Two lithium cells keep a robot's position memory alive. They lie side by side on the back of a steel panel under one common metal clamp, and something has to take up the space between clamp and cells.

- Each cell is 14.5 mm in diameter and 50 mm long. Their axes are parallel, 10.3 mm to either side of a central sleeve.
- The sleeve is 6 mm across and 16 mm high. The clamp rests on it, so its underside is always 16 mm above the panel.
- That underside is flat for 25.8 mm across the cells and 12 mm along them; beyond the 25.8 mm it bends down.
- Both cells must be held without rattling, although their diameters vary by a few tenths. Their thin cases must not be dented.
- One is needed per robot, 400 a year.

Between a cell's crown and the clamp there is 16 − 14.5 = 1.5 mm. A 2 mm sheet of soft NBR, about 40 Shore A, is squeezed there by a quarter. It still presses on a cell that is a few tenths undersize, and it spreads the clamp's force over a strip of the case.

One pad serves both cells. It is 25 mm long, so it reaches 2.2 mm past the crown of each cell but stops short of the clamp's bends. Its 12 mm width matches the clamp. A 6.2 mm hole in the middle drops over the sleeve, which keeps the pad in place while the clamp goes on, so it needs no glue.

The outline is a plain rectangle, cut by laser from sheet.

The part in build123d (millimetres):

```python
"""Cell pad."""

from build123d import *

CENTRE = (0, 0)


def grid(u, v, centre=CENTRE):
    return [(centre[0] + a * u, centre[1] + b * v) for a, b in ((1, 1), (-1, 1), (-1, -1), (1, -1))]


CELL_PAD = (25, 12, 2)


def polygon(corners):
    """A face through corners (x, y) or (x, y, radius)."""
    with BuildSketch() as sketch:
        add(Face(Wire.make_polygon([c[:2] for c in corners])))
        for x, y, r in (c for c in corners if len(c) == 3):
            fillet(sketch.vertices().sort_by_distance((x, y, 0))[0], r)
    return sketch.sketch.face()


def cut_sheet(face, thickness, holes=(), windows=()):
    with BuildPart() as sheet:
        with BuildSketch():
            add(face)
            for points, d in holes:
                with Locations(*points):
                    Circle(d / 2, mode=Mode.SUBTRACT)
            for window in windows:
                add(window, mode=Mode.SUBTRACT)
        extrude(amount=thickness, dir=(0, 0, 1))
    return sheet.part


length, width, thickness = CELL_PAD

result = cut_sheet(polygon(grid(length / 2, width / 2)), thickness, [([CENTRE], 6.2)])
```
